This wall closes the back of a plasma cart's cabinet and brings in every service. Heights are from the floor pan's upper face; x is from the centreline, positive to the right seen from the front.

- Deck underside at 684, deck 914 wide; side walls' outer faces at x ±412.
- Extraction collar, 152.4 outside and 146.4 inside, at x 0, height 590. Inside, an air trough ends on the wall at x ±146, heights 500 to 684.
- M25 glands at (150, 220), (−110, 220) and (−60, 60); a 44 mm snap bushing at (−212, 220).
- Isolators at (300, 520), spigot 25, four M5 at 76 × 156; and at (−295, 520), spigot 40, four M5 at 96 × 206. The heavier weighs 1.1 kg.
- M6 earth point at (−205, 430), on bare metal.
- Fans inside need 15,000 mm² of air opening.
- The arm on the deck tilts it with up to 840 N m.
- Workshop dust; 100 a year.

Nearly everything here is a hole in a flat sheet, so I laser-cut it from S235 and weld it in: 904 by 684 mm, which leaves 5 mm of deck showing at each side for the weld.

Strength doesn't set the thickness. 840 N m over 0.9 m is under 1 kN at each edge. The threads do: at 5 mm an M5 isolator screw gets one diameter of thread, so the isolators need no nuts inside the cabinet.

The duct hole is 146.4 mm, the collar's bore, so the collar's end lies on the wall and is welded round. Gland and spigot holes are 0.5 mm over size.

For cooling I cut twenty slots of 100 × 10 mm between the glands and the isolators, 19,600 mm² in all. The wall is powder coated except at the earth point. Each side edge also has three upright slots, 12 by 45 mm.

The model, in CadQuery:

```python
"""Rear wall. z is measured from the ground, so the floor pan's upper face, the brief's datum, lies at z = 200."""

import cadquery as cq

PLATE = 10
WALL = 5
SHEET = 3
FLOOR_Z = 200
DECK_Z = 894
CAB_X = 457
WALL_H = DECK_Z - PLATE - FLOOR_Z
DUCT_D = 152.4
DUCT_Z = 790
REAR_PORTS = {"arm": (150, 420), "bus": (-110, 420), "torch": (-212, 420), "air": (-60, 260), "mains": (300, 720), "power": (-295, 720)}  # x, z
PORT_D = 44
GLAND_D = 25
REAR_SLOTS = ((12, 45), 432, (297, 558, 819))  # size, x and heights of the slots in the rear wall's edges
ISOLATORS = {"mains": ((76, 156), 25), "power": ((96, 206), 40)}  # screws, spigot
BOND_AT = (-205, 630)


def corners(w, h, at=(0, 0)):
    return [(at[0] + i * w / 2, at[1] + j * h / 2) for i in (-1, 1) for j in (-1, 1)]


def port_diameter(name):
    if name == "torch":
        return PORT_D
    return (ISOLATORS[name][1] if name in ISOLATORS else GLAND_D) + 0.5


size, x, heights = REAR_SLOTS
slots = (
    cq.Workplane("XZ")
    .pushPoints([(side * x, z) for side in (-1, 1) for z in heights])
    .rect(*size)
    .extrude(WALL)
    .edges("|Y")
    .fillet(3)
)

wall = (
    cq.Workplane("XZ")
    .moveTo(0, FLOOR_Z + WALL_H / 2)
    .rect(2 * CAB_X - 10, WALL_H)
    .moveTo(0, DUCT_Z)
    .circle(DUCT_D / 2 - SHEET)
)
for name, at in REAR_PORTS.items():
    wall = wall.moveTo(*at).circle(port_diameter(name) / 2)

wall = (
    wall.pushPoints([p for name, (screws, _) in ISOLATORS.items() for p in corners(*screws, REAR_PORTS[name])])
    .circle(5 / 2)
    .pushPoints([BOND_AT])
    .circle(6 / 2)
    .center(0, 560)
    .rarray(130, 24, 5, 4)
    .slot2D(100, 10)  # cooling air for supply and controller
    .extrude(WALL)
    .cut(slots)
)

result = wall
```
